Please design the cover that closes the underside of a robot arm's cast foot; 500 a year. Datum: the bench face, with angles from the cable notch.

The foot has a recess Ø120.6, 3 mm deep, with a ledge inward to Ø104. Four M3 threads open in the ledge on a Ø112 circle, at 25°, 115°, 205° and 295°. Nothing may touch the bench.

The notch is 13 mm wide. A rubber grommet sits in it and has to be held up: its two shoulders lie 3 mm above the bench, more than 3 mm either side of the notch's centreline, from radius 59.5 to 64.5. Between the shoulders, over the same radii, its rubber reaches down to the foot's underside.

The cover also carries a clip that takes the pull of an 8 mm cable lying along the notch's centreline. The clip's 5.3 mm hole is 36 mm out from the centre and 12.5 mm to the side, toward the 25° thread. Expect workshop dust and coolant splashes.

The cover has three jobs: close the foot, hold up the grommet and anchor the cable clip. All three can lie in one plane, so a flat laser-cut blank does it, tumbled to take off the burrs. Galvanised steel stands the splashes without paint.

The disc is Ø120 and leaves 0.3 mm all round. At 1 mm thick it lies against the ledge with its outside 2 mm above the bench, which leaves room for low button heads 1.65 mm high.

Two prongs, 3 mm wide with 6 mm between them, run out to radius 64.2 under the grommet's shoulders. They clear the notch's sides by 0.5 mm and stop 0.3 mm short of the shoulders' end. Between them the disc's rim presses 0.5 mm into the grommet, whose rubber gives way.

The clip gets a 5 mm hole for a press-in stud, so its nut is tightened from inside and nothing has to be held from below. The four screw holes are 3.4 mm.

The model, in CadQuery:

```python
"""Bottom cover, seen from above: z = 0 is its outside, 2 mm above the bench, and x runs out along the notch."""

import cadquery as cq

EDGE = 0.3
CLEAR = {2.5: 2.7, 3: 3.4, 4: 4.5, 8: 9}
COVER_R = 60
COVER = 1
COVER_SCREW_R = 56
GROMMET_KEY_AT = 64.5
PRONG, PRONG_Y = 3, 4.5  # two prongs of the bottom cover hold the grommet up
CLIP_X = 36
CLIP_HX = 12.5  # from the cable's axis to the clip's stud

result = (
    cq.Workplane("XY")
    .circle(COVER_R)
    .extrude(COVER)
    .pushPoints([(0, PRONG_Y), (0, -PRONG_Y)])
    .box(GROMMET_KEY_AT - EDGE, PRONG, COVER, centered=(False, True, False))
    .polarArray(COVER_SCREW_R, 25, 360, 4)
    .circle(CLEAR[3] / 2)
    .cutThruAll()
    .pushPoints([(CLIP_X, CLIP_HX)])
    .circle(2.5)
    .cutThruAll()
)
```
